A linear slide carries a gripper post between stations. This part joins rail block, drive nut and post.

Datum: centre of the rail block's top face; x along travel, y across, z up.
- Rail block: 45.4 × 27 mm, four M3 threads on a 20 × 20 square.
- Drive nut: axis along x at y 0, z 17. Body 10.2 mm diameter × 11.5 long; flange 22 × 3.5 with four M3 threads on a 16 mm circle, at 45°.
- Post: 16 wide, back face at y −18, centred on x −20, standing from z 0. It has M4 clearance holes at z 10 and 22, and 3 mm dowel holes at z 4 and 16.
- The gripper works at z 144 with up to 50 N along x, or 150 N if it jams.
- A stem hangs over the path, at its lowest down to z 30.7; the near side of a lead screw stands at y 25.5.
- Indoor use, 120 a year.

Nut and post need two upright faces square to each other, so the part is milled in one piece from 6061 and anodised. A bolted assembly would add joints between the drive and the gripper.

The base is 51 × 32 × 5 mm. An 8 mm wall across it takes the nut in a 10.3 mm bore. A 14 × 9 mm lug backs the post. Both stop at z 28, level with the nut's flange and 2.7 mm under the hanging stem.

Two M4 threads clamp the post, and two 3 mm dowels keep it upright. In a jam, 150 N acts 134 mm above the middle of the dowels: 20,100 N mm over their 12 mm spacing is 1,675 N each, plus 75 N direct. On 3 × 6 mm of pressed length that is 97 MPa on average, well under this alloy's yield strength. The dowel holes are reamed to 2.98 mm.

The model, in FreeCAD:

```python
"""Carriage."""

import FreeCAD as App
import Part
from FreeCAD import Vector
from math import cos, radians, sin, tan

UP = Vector(0, 0, 1)
LEFT = Vector(-1, 0, 0)
RIGHT = Vector(1, 0, 0)
FRONT = Vector(0, -1, 0)
CLEARANCE = {1.6: 1.8, 2: 2.4, 2.5: 2.9, 3: 3.4, 4: 4.5, 5: 5.5, 6: 6.6}
PRESS = 0.02  # a dowel's hole is reamed so much under


def seats(normal, *points):
    """Places for screws: on the face under the head, with the normal toward the head."""
    return [(Vector(*p), normal) for p in points]


def grid(dx, dy, x=0, y=0):
    return [(x + i * dx / 2, y + j * dy / 2) for i in (-1, 1) for j in (-1, 1)]


def ring(d, count, start=0):
    return [(d / 2 * cos(radians(start + 360 * k / count)), d / 2 * sin(radians(start + 360 * k / count))) for k in range(count)]


def level(normal, z, points):
    return seats(normal, *[(x, y, z) for x, y in points])


MGN = {12: (8, 27, 13, 45.4, 20, 20, 25), 9: (6.5, 20, 10, 28.9, 10, 15, 20)}  # rail height; block width, height, length, holes along, across; rail pitch
CARRIAGE_BOX, CARRIAGE_T, CARRIAGE_H, NUT_WALL, LEAD_Z = (-28, 23, -18, 14), 5, 28, (-4, 4), 17
NUT = {8: (22, 3.5, 10.2, 11.5, ring(16, 4, 45), 3), 5: (18, 3, 8, 7, ring(13, 2, 90), 2.5)}  # flange, its thickness, body, its length, holes, thread
POST_W, POST_T, POST_X, POST_LUG = 16, 10, -20, 9
POST_FOOT_Z = (10, 22)
POST_DOWEL_Z = (4, 16)
STOP_PIN = (3, 12)
CARRIAGE_SCREWS = level(UP, CARRIAGE_T, grid(*MGN[12][4:6]))
TRANSFER_NUT_AT = (Vector(NUT_WALL[1], 0, LEAD_Z), RIGHT)
TRANSFER_NUT_SCREWS = seats(LEFT, *[(NUT_WALL[0], -y, LEAD_Z + x) for x, y in NUT[8][4]])
POST_FOOT_SCREWS = seats(FRONT, *[(POST_X, CARRIAGE_BOX[2] - POST_T, z) for z in POST_FOOT_Z])
POST_DOWELS = seats(FRONT, *[(POST_X, CARRIAGE_BOX[2], z) for z in POST_DOWEL_Z])


def block(x0, x1, y0, y1, z0, z1):
    return Part.makeBox(x1 - x0, y1 - y0, z1 - z0, Vector(x0, y0, z0))


def drill(shape, places, d, depth=8, point=False):
    """Holes from the places inward; point: they end in the drill's cone."""
    for at, normal in places:
        shape = shape.cut(Part.makeCylinder(d / 2, depth, at, -normal))
        if point:
            shape = shape.cut(Part.makeCone(d / 2, 0, d / 2 / tan(radians(70)), at - normal * depth, -normal))
    return shape


def lead_in(shape, places, d, size=0.5):
    for at, normal in places:
        shape = shape.cut(Part.makeCone(d / 2 + size, d / 2, size, at, -normal))
    return shape


def make_carriage():
    x0, x1, y0, y1 = CARRIAGE_BOX
    carriage = block(x0, x1, y0, y1, 0, CARRIAGE_T).multiFuse([
        block(*NUT_WALL, -11, y1, CARRIAGE_T, CARRIAGE_H),
        block(x0, x0 + POST_W - 2, y0, y0 + POST_LUG, CARRIAGE_T, CARRIAGE_H),
    ]).removeSplitter()
    carriage = drill(carriage, CARRIAGE_SCREWS, CLEARANCE[3])
    carriage = drill(carriage, [TRANSFER_NUT_AT], NUT[8][2] + 0.1)
    carriage = lead_in(carriage, [TRANSFER_NUT_AT], NUT[8][2] + 0.1, 0.3)
    carriage = drill(carriage, TRANSFER_NUT_SCREWS, CLEARANCE[3])
    carriage = drill(carriage, POST_FOOT_SCREWS, 4, POST_T + POST_LUG)
    carriage = drill(carriage, POST_DOWELS, STOP_PIN[0] - PRESS, 7, point=True)
    return carriage


result = make_carriage()
Part.show(result)
```
